- Carries the maker's data on the base of a workshop robot, for the life of the machine.
- It lies on a painted aluminium casting. The surface is round about an upright axis, with a radius of 207.4 mm at a height of 60 mm above the foot. It leans inward by about 1 degree toward the top.
- Free area: 85 mm along the curve, and from 55 to 105 mm above the foot.
- The casting may be drilled 6 mm deep.
- Text needs about 70 x 40 mm.
- No load, but it is wiped with cleaner, knocked by tools and covered in foam dust. It must not come off without tools.
- 40 a year.

A glued label would suffer from cleaner and peel at its ends on a curve, so this is a metal plate held by two rivets. It measures 72 mm along the curve by 50 mm high.

I use 0.76 mm 5052-H32 sheet, laser cut and rolled to an inside radius of 207.7 mm. At that radius the surface is strained by only 0.76 / 2 / 208 = 0.18 %. The sheet yields at about 190 / 70,000 = 0.27 %, so it would spring back flat if it were rolled just to size. It must be rolled to a radius of about 68 mm, from which it springs back to 207.7 mm; a trial strip sets the rolls. No forming tool is needed.

The radius fits the casting at the plate's lower edge. The casting leans away above that, which leaves a gap of about 1 mm at the upper edge if the plate stands upright. So the plate is pressed flat onto the casting before the rivets are driven, and leans by the same 1 degree. That closes nearly all of the gap without a cone: the casting's radius changes by only about 1.5 mm over the plate's height, which makes 36² / 2 x (1 / 206.1 - 1 / 207.6) = 0.02 mm at the plate's ends.

Two 2.4 mm holes take 2 mm grooved drive rivets. They lie in the upper left and lower right corners, 4 mm from the ends and 3 mm from the upper and lower edges. The play of 0.4 mm covers small errors in the drilled casting.

The rivets' heads, 3.6 mm wide, must stay out of the field that the text needs. At mid-height they would leave only 72 - 2 x (4 + 1.8) = 60.4 mm between them, about 10 mm too little. So they lie above and below the text, on a plate 50 mm high, which just fills the free height from 55 to 105 mm. That leaves 50 - 2 x (3 + 1.8) = 40.4 mm of height free between the heads, over the full 72 mm.

The holes in the casting must match. I ask its designer to drill the left one 102 mm and the right one 58 mm above the foot, 64 mm apart along the curve, and both 5 mm deep from the casting's surface.

Square corners would cut a hand that wipes the plate. So they are rounded to a radius of 3 mm, and all edges are deburred.

The part in FreeCAD (millimetres):

```python
"""Nameplate. The z axis is the axis of its curve, and z = 0 is its mid-height, 80 mm above the casting's foot."""

import math
import FreeCAD as App
import Part
from FreeCAD import Vector

BASE_SEAM = 243
BASE_BACK = 145
FOOT_HALF = [(45, -160), (104, -96), (131, -20), (131, 58), (122, 122), (92, BASE_BACK - 3)]  # the foot's right half, from the front lug back
FOOT_TAPER = 5

NAMEPLATE, NAMEPLATE_T, NAMEPLATE_Z = (72, 50), 0.76, 80
NAMEPLATE_CORNER = 3  # a hand wipes the plate; all its edges are deburred too
inset = FOOT_TAPER * (NAMEPLATE_Z - NAMEPLATE[1] / 2) / BASE_SEAM
NAMEPLATE_ARC = Part.Arc(*[Vector(x, y, 0) * (1 - inset / 140) for x, y in FOOT_HALF[:3]]).toShape()  # the flank under its lower edge
NAMEPLATE_R = round(NAMEPLATE_ARC.Curve.Radius + 0.1, 1)
RIVET, RIVET_EDGE = (2, 5, 3.6), (4, 3)  # shank, length and head; how far in from the ends, and from the upper and lower edges
RIVET_UP = NAMEPLATE[1] / 2 - RIVET_EDGE[1]  # the left rivet stands so far above mid-height, and the right one below it, clear of the text
RIVET_SEATS = [(math.degrees(along / NAMEPLATE_R), up)
               for along, up in ((RIVET_EDGE[0], RIVET_UP), (NAMEPLATE[0] - RIVET_EDGE[0], -RIVET_UP))]

inner, outer, half = NAMEPLATE_R, NAMEPLATE_R + NAMEPLATE_T, NAMEPLATE[1] / 2
corners = [Vector(inner, 0, -half), Vector(outer, 0, -half), Vector(outer, 0, half), Vector(inner, 0, half)]
section = Part.Face(Part.makePolygon(corners + corners[:1]))
plate = section.revolve(Vector(0, 0, 0), Vector(0, 0, 1), math.degrees(NAMEPLATE[0] / NAMEPLATE_R))
plate = plate.makeFillet(NAMEPLATE_CORNER, [edge for edge in plate.Edges if edge.Length < 2 * NAMEPLATE_T])  # the four short edges, through the sheet

for angle, up in RIVET_SEATS:
    hole = Part.makeCylinder((RIVET[0] + 0.4) / 2, NAMEPLATE_T + 2, Vector(inner - 1, 0, up), Vector(1, 0, 0))
    hole.rotate(Vector(0, 0, 0), Vector(0, 0, 1), angle)
    plate = plate.cut(hole)

result = plate
Part.show(result)
```
